A servo motor's rear cover comes off for service and must seal again each time, against dust and water jets (IP55), in halls with oil mist. We need the seal between cover and end shield.

- Joint outline: 120 mm square, corners cut by 3.5 mm.
- Inside the joint the shield has a raised octagonal lip, 113.4 mm across its flats. Its four long sides are about 75 mm; the diagonals join them.
- Four round metal stops, 7.2 mm in diameter and 1.6 mm high, stand at ±52.5 mm from the centre both ways. The cover's screws pass through them and pull the cover down on them.
- Nothing may stand out past the outline.
- 3,000 a year.

The stops fix the closed gap at 1.6 mm, so the squeeze depends on the sheet alone and not on how hard the fitter tightens. A 2 mm sheet is squeezed by a fifth. I choose NBR because it stands oil, and cut it with a steel-rule die.

The inside is an octagon 113.6 mm across its flats, which just drops over the lip, so the lip places the gasket while the cover goes on. The outside is an octagon too, 118 mm across its flats. That leaves a band 2.2 mm wide all round.

The band passes 1.6 mm inside the stops, so it needs no holes for them and no rubber is trapped on top of a stop. The seal runs unbroken inside the screws.

The outside keeps 1 mm back from the joint's sides because rubber keeps its volume. Cut flush with the outline, the band would be 3.2 mm wide and would spread to 3.2 × 2 / 1.6 = 4 mm once squeezed. The lip leaves it only 0.1 mm inward, so about 0.7 mm would come out along the sides, and more at the broad corners. The 2.2 mm band spreads to 2.2 × 2 / 1.6 = 2.75 mm. Even if all of that 0.55 mm goes outward, it stays within the outline.

The model, in CadQuery:

```python
"""Rear gasket."""

import math
import cadquery as cq

RUBBER = 2
REAR_HALF = 60
REAR_FLAT = 39
CAP_WALL = 3
SPREAD_ROOM = 1  # from the joint's edge, for the rubber to spread into when squeezed


def slope(degrees):
    return math.tan(math.radians(degrees))


def octagon(half, flat):
    return [(half, flat), (flat, half), (-flat, half), (-half, flat), (-half, -flat), (-flat, -half), (flat, -half), (half, -flat)]


def plate(points, radius):
    """A plate of the rubber's thickness with straight sides and rounded corners."""
    return cq.Workplane("XY").polyline(points).close().extrude(RUBBER).edges("|Z").fillet(radius)


def rear_inside(inset):
    """The octagon of the rear cover, moved in by inset."""
    return octagon(REAR_HALF - inset, REAR_FLAT - inset * slope(22.5))


gasket = plate(rear_inside(SPREAD_ROOM), 6.2)  # the band is equally wide round the corners
gasket = gasket.cut(plate(rear_inside(CAP_WALL + 0.2), 4))

result = gasket
```
